A sound-driven micro rotor needs a seat that holds it centred at rest and releases it cleanly when it spins up and rises. Take the plane where the rotor's three pointed feet rest, at a radius of 0.19 mm, and the upright spin axis as datums: the hub's underside is 0.02 mm above that plane, with a central funnel 0.34 mm wide at the mouth that narrows over 0.07 mm to a 0.14 mm hole. From below comes a square-ended post, a tube of 0.30 to 0.32 mm outside diameter, to which the seat is fixed for good, and a 0.1 mm guide wire sometimes runs up the axis through post, seat and rotor. The rotor weighs 1.8 µN, pushes sideways with about 0.14 µN and may whirl as it starts, in still room air; 30 seats are needed a year.

The forces are tiny, so fit and release decide the shape. Details of hundredths of a millimetre, at 30 a year, suit two-photon printing in resin.

The body is a sleeve 0.43 mm across, which leaves 0.025 mm outside the feet's circle for sideways play. On top is a cone, 0.27 mm at the root, 0.12 mm at the tip and 0.085 mm high. It ends 0.005 mm below the rotor's hole and leaves 0.017 mm of play a side at its tip. The rotor is free after rising 0.065 mm; a long or straight pin could hold a whirling hub.

Below, a socket 0.34 mm across and 0.12 mm deep takes the post with room for glue, and its mouth is chamfered to find the tube. A 0.11 mm bore passes the wire. It leaves a rim of only 0.005 mm at the cone's tip. The seat prints on its socket rim, so supports never touch the top.

CAD program (build123d, mm):

```python
"""Launch seat, upright: z = 0 is the socket's mouth, and the rotor's feet rest at z = SEAT_H."""

from build123d import *

SEAT_D = 0.43
SEAT_H = 0.16
SOCKET_D = 0.34  # glued on the rig's post, an ISO 9626 30G needle tube (0.30 to 0.32)
SOCKET_H = 0.12  # its floor stands square on the tube's end
SOCKET_LEAD_IN = 0.015
WIRE_BORE = 0.11  # passes the rig's 0.1 mm guide wire, from the post up through the rotor
PIN_D = 0.27  # root of the launch pin, a short cone; a straight or longer pin would trap the whirling hub
PIN_TIP_D = 0.12
PIN_H = 0.085  # ends just under the rotor's hole
ON_BASE = (Align.CENTER, Align.CENTER, Align.MIN)

with BuildPart() as seat:
    Cylinder(SEAT_D / 2, SEAT_H, align=ON_BASE)
    with Locations((0, 0, SEAT_H)):
        Cone(PIN_D / 2, PIN_TIP_D / 2, PIN_H, align=ON_BASE)
    # Socket for the post, with a lead-in, and the way for the guide wire
    with Locations(-Plane.XY):
        CounterSinkHole(SOCKET_D / 2, SOCKET_D / 2 + SOCKET_LEAD_IN, depth=SOCKET_H, counter_sink_angle=90)
    Hole(WIRE_BORE / 2)

result = seat.part
```
